Design one bay of the guardrail that keeps people from falling off a haul truck's deck, more than 4 m above the ground. The bay stands in two sockets welded on the deck, 1350 mm apart between centres, each 40.3 mm in bore and standing 100 mm up from the deck's surface. A knee rail will be welded between the legs 560 mm up.

The top must be at least 1 m above the deck, and each leg must stand 400 N sideways at that height without bending for good. People hold it with gloves on, in rain and mud. Three bays a truck makes 450 a year.

A hand should be able to slide round the corners, so legs and top are one bent tube and not three pieces with mitred welds. The sockets fix the outside at 40 mm, which also suits a gloved grip.

The wall is 3 mm. A push of 400 N at the top acts 944 mm above the socket's mouth, so the leg sees 378 N·m. Its section modulus is 3000 mm³, which gives 126 MPa, well inside the yield of S355.

The tube's axis rises 1044 mm from the deck, so the top of the rail stands at 1064 mm. Both corners are bent to a radius of 120 mm, three times the tube's diameter.

The legs are 1350 mm apart and reach to the bottom of the sockets. There are no holes; the hoop is welded to the sockets, and the knee rail fits between straight lengths of leg.

The part in CadQuery (millimetres):

```python
"""Short rail, drawn lying down: x runs along the bay and y is the height above the deck. The origin is on the first leg's axis, at the deck's surface."""

import cadquery as cq

HANDRAIL = ("tube", 40, 3)
RAIL_BEND = 120
PANEL = 1350
RAIL_HIGH_Z = 1044

kind, diameter, wall = HANDRAIL
radius = RAIL_BEND

path = (
    cq.Workplane("XY")
    .moveTo(0, 0)
    .lineTo(0, RAIL_HIGH_Z - radius)
    .tangentArcPoint((radius, radius))
    .lineTo(PANEL - radius, RAIL_HIGH_Z)
    .tangentArcPoint((radius, -radius))
    .lineTo(PANEL, 0)
    .wire()
)

result = (
    cq.Workplane("XZ")
    .circle(diameter / 2)
    .circle(diameter / 2 - wall)
    .sweep(path)
)
```
